A centrifuge rotor is loaded on the bench, standing on a central peg. This is the foot under that peg.

- The peg's flat end, Ø44, rests on the middle of the top face. It has an M6 thread, usable to 18 mm deep.
- The screw is M6 x 25 with a 90° flat head, Ø13.44, put in from below. It must not touch the bench.
- The rotor weighs 2.7 kg and is Ø130.5 at its widest. Its centre of mass lies about 72 mm above the top face.
- It must not tip on a 10° slope, and a wall beside it should meet the stand before the rotor.
- Bench space: 170 mm across.
- Spills of water and ethanol.
- 300 a year.

At Ø149 the base reaches 9 mm past the rotor all round and stays inside the bench space. Its footing has a radius of 73.5 mm, with the rotor's mass about 82 mm above the bench, so it tips only near 42°.

A 10 mm plate of 6061-T6 weighs about 0.47 kg and needs no ribs. It is laser-cut, which needs no tooling. The rim is then turned from both sides to a 2 mm chamfer with 1 mm blends, so that the powder coat covers the edge and hands meet no corner.

The Ø6.6 centre hole is countersunk from below, 0.5 mm larger in radius than the screw's head. The head therefore sits 0.5 mm above the bench, and 15.5 mm of the screw enters the peg, short of its thread's end.

The part in CadQuery (millimetres):

```python
"""Stand base."""

import cadquery as cq

STAND_D = 149
STAND_T = 10
STAND_CHAMFER = 2
STAND_BLEND = 1
SCREW_HEAD_D = 13.44
SCREW_HOLE_D = 6.6
SCREW_SUNK = 0.5

base = (
    cq.Workplane("XY")
    .circle(STAND_D / 2)
    .extrude(STAND_T)
    .faces(">Z")
    .edges()
    .chamfer(STAND_CHAMFER)
    .edges("%CIRCLE")
    .fillet(STAND_BLEND)
)
base = (
    base.faces("<Z")
    .workplane(origin=(0, 0, 0))
    .cskHole(SCREW_HOLE_D, SCREW_HEAD_D + 2 * SCREW_SUNK, 90)
)

result = base
```
